Design the driving gear between a small gearmotor and the turning head of an underwater gripper. It works in a dry, greased space.

Distances run along the motor's shaft from the front end of the mating teeth, positive toward the motor.

- Mating wheel: 26 teeth, module 0.5, 20° pressure angle, from 0 to 8. Its axis is 10.75 mm away.
- Motor shaft: 3 mm, with a flat 1 mm from its axis, reaching forward to 0. The motor's mounting wall starts at 10.5.
- A plastic bush of 5 mm bore sits in a fixed plate from -5.4 to -1.4. It is there to carry the gear's front end, since the motor's own bearing cannot take the tooth load alone.
- Torque 0.8 N m at 13 rpm, 1 N m at peak, both directions.
- -10 to 50 °C.
- 200 a year.

The centres and the wheel leave 17 teeth: 0.5 x (26 + 17) / 2 = 10.75 mm. At the peak, the teeth push with 1 / 0.00425 = 235 N. Over 8 mm of width that bends them to about 235 / (8 x 0.5 x 0.30) = 196 MPa. This is far beyond plastics, so the gear is hobbed from 42CrMo4 steel.

In front of the teeth, and in one piece with them, stands a hub of 4.92 mm, 5 long. It runs 3.6 mm deep in the bush, so the tooth load is held on both sides. The hub is thinner than the teeth's root circle of 7.25, which lets the hob run out over it.

The bore is 3.04 with a flat at 1.02, so the shaft's flat carries the torque. This fit slides, so retaining compound on the shaft keeps the gear from drifting back out of the bush. The bore runs right through, and leaves 0.9 mm of wall in the hub and 2.1 under the teeth. The teeth are thinned by 0.05 mm for backlash.

The part in CadQuery (millimetres):

```python
"""Roll pinion. In one with the hub that runs in the gear plate's bush"""

import math
import cadquery as cq

PINION_HUB_D = 4.92
PINION_HUB_L = 5
ROLL_MODULE, ROLL_TEETH, ROLL_GEAR_Z, ROLL_SEAT_D, ROLL_SEAT_FLAT = 0.5, (26, 17), (62, 70), 9, 4.1
ROLL_BORES = (ROLL_SEAT_D + 0.04, 3.04)
BACKLASH = 0.1
ROLL_FLATS = (ROLL_SEAT_FLAT + 0.02, 1.02)


def bore_flat(bore, flat, z0, z1):
    """A round bore with the land that makes a D of it, as a cutting tool."""
    half = math.sqrt((bore / 2) ** 2 - flat ** 2)
    return (
        cq.Workplane("XY", origin=(0, 0, z0))
        .moveTo(flat, half)
        .threePointArc((-bore / 2, 0), (flat, -half))
        .close()
        .extrude(z1 - z0)
    )


def spur_gear(module, teeth, width):
    """Involute teeth of 20 degrees; a tooth gap lies on +x."""
    pitch = module * teeth / 2
    base, tip, root = pitch * math.cos(math.radians(20)), pitch + module, pitch - 1.25 * module
    involute = lambda r: math.sqrt(max(r * r - base * base, 0)) / base - math.acos(min(base / r, 1))
    half = lambda r: math.pi / (2 * teeth) - BACKLASH * module / (2 * pitch) + involute(pitch) - involute(r)
    point = lambda r, a: (r * math.cos(a), r * math.sin(a))
    start = max(base, root)
    radii = [start + (tip - start) * f for f in (0, 0.12, 0.35, 0.65, 1)]
    step = 2 * math.pi / teeth

    gear = cq.Workplane("XY").moveTo(*point(root, step / 2 - half(start)))
    for k in range(teeth):
        mid = step * (k + 0.5)
        if start > root:
            gear = gear.lineTo(*point(start, mid - half(start)))
        gear = (
            gear.spline([point(r, mid - half(r)) for r in radii[1:]], includeCurrent=True)
            .threePointArc(point(tip, mid), point(tip, mid + half(tip)))
            .spline([point(r, mid + half(r)) for r in radii[-2::-1]], includeCurrent=True)
        )
        if start > root:
            gear = gear.lineTo(*point(root, mid + half(start)))
        gear = gear.threePointArc(point(root, mid + step / 2), point(root, mid + step - half(start)))
    return gear.close().extrude(width)


width, hub, bore = ROLL_GEAR_Z[1] - ROLL_GEAR_Z[0], PINION_HUB_D / 2, ROLL_BORES[1]
teeth = spur_gear(ROLL_MODULE, ROLL_TEETH[1], width)
journal = cq.Workplane("XY").circle(hub).extrude(-PINION_HUB_L).faces("<Z").chamfer(0.3)
countersink = (
    cq.Workplane("XZ")
    .polyline([(0, -PINION_HUB_L), (bore / 2 + 0.3, -PINION_HUB_L), (0, bore / 2 + 0.3 - PINION_HUB_L)])
    .close()
    .revolve(360, (0, 0), (0, 1))
)

result = (
    teeth.union(journal)
    .cut(bore_flat(bore, ROLL_FLATS[1], -PINION_HUB_L, width))
    .cut(countersink)
)
```
